On a front wishbone, two 20 mm tubes run together toward the ball joint. We need the piece that bridges them and carries the damper's clevis.

Datum: on the wishbone's centre line, level with the tubes' tops, 75 mm inboard of the ball joint. Here the tube axes lie 46.4 mm to each side, and each closes in by 0.62 mm per millimetre outboard. The clevis sits centrally over the datum. Its back is 44 mm across the wishbone and 30 mm along it, and the pin is 25 mm above that back.

In a bump the damper presses on the pin with 3.2 kN down and 1.9 kN outboard. Everything is welded and coated. Yearly need: 60.

A flat plate lying on both tubes does it: S235, 6 mm thick, laser-cut. Its slanted sides follow the tubes and end 5 mm beyond their axes, so it rests on their crowns and leaves an edge to weld along. That makes it 130 mm wide inboard and 76 mm outboard. At 44 mm long it leaves 7 mm before and behind the clevis for the weld.

The plate is weakest beside the clevis. Half the downward load, 1.6 kN, acts 24.4 mm away there: 39 N m on a 44 × 6 mm section, or 150 MPa. The outboard push twists each side by about 26 N m, 54 MPa of shear. Together that is about 177 MPa of the 235 available. A 5 mm plate would reach about 255 MPa and yield.

The part in OpenSCAD (millimetres):

```openscad
// Damper saddle.

$fn = 96;

TUBE = 40;
KEEL_Y = 60;
CLEVIS_REACH = 25;
PIVOT_Y = KEEL_Y + TUBE / 2 + CLEVIS_REACH;
LOWER_BALL_Y = 305;
LOWER_SPAN = 115;
LEG_FOOT = 14;
SADDLE_Y = 230;
SADDLE_T = 6;

function side(y) =
    [LOWER_SPAN * (LOWER_BALL_Y - SADDLE_Y - y) / (LOWER_BALL_Y - PIVOT_Y - LEG_FOOT) + 5, y];

// A polygon with its outer corners rounded to r.
module outline(corners, r) {
    offset(r = r)
        offset(delta = -r)
            polygon(corners);
}

linear_extrude(SADDLE_T)
    outline([side(-22), side(22), [-side(22)[0], 22], [-side(-22)[0], -22]], r = 3);
```
